This plate closes the wiring space of a desk lamp and carries its rocker switch. It sits inside a tubular shade of 23.5 mm inside radius, behind a light opening 30.2 mm wide, and goes in and out through that opening.

Datum is a point on the plate's inner face, 13 mm below the shade's axis; x runs along the shade, y towards the lamp's stem.

- Two feet of an earthed bracket carry it, with M3 threads at x = ±31, y = 11 mm.
- The bracket's end walls are at x = ±38.8 mm.
- The snap-in switch needs a cut-out of 19.2 by 12.9 mm. Its body is 12.7 mm wide and 11 mm deep.
- Wires leave the stem at y = 9.5 mm, x = 0, and need about 7 mm in front of it.

A 12 mm test finger may not get past the plate. The plate must be earthed. Number needed: 3,000 yearly.

The opening limits the width: 29.5 mm passes it with 0.35 mm each side. In place, the long edges are 3.0 mm from the shade, far too little for a 12 mm finger. The length of 76 mm ends 0.8 mm short of each end wall.

The switch sits 4 mm off the middle, away from the stem. Its body then ends at y = 2.35 mm and leaves 7.1 mm for the wires. The two 3.4 mm screw holes lie along the other edge, over the feet, with 2 mm of metal outside them.

The plate is flat 1.2 mm DC01 steel, laser-cut, with 1.5 mm corners and no bends. It is painted white, but left bare where it lies on the feet, because the earth comes through there.

The model, in OpenSCAD:

```openscad
// Switch cover. z = 0 is its outer face; the brief's datum is on the inner face, at z = 1.2.

$fn = 96;

bracket_t = 1.2;
m3_hole = 3.4;
cover_l = 76;
cover_w = 29.5;   // no wider than the slot, through which it comes out
cover_t = bracket_t;
cover_r = 1.5;
cover_screws = [[-31, 11], [31, 11]];
switch_y = -4;
switch_cutout = [19.2, 12.9];

module cover() {
    linear_extrude(cover_t)
        difference() {
            offset(r = cover_r)
                square([cover_l - 2 * cover_r, cover_w - 2 * cover_r], center = true);
            translate([0, switch_y])
                square(switch_cutout, center = true);
            for (p = cover_screws)
                translate(p)
                    circle(d = m3_hole);
        }
}

cover();
```
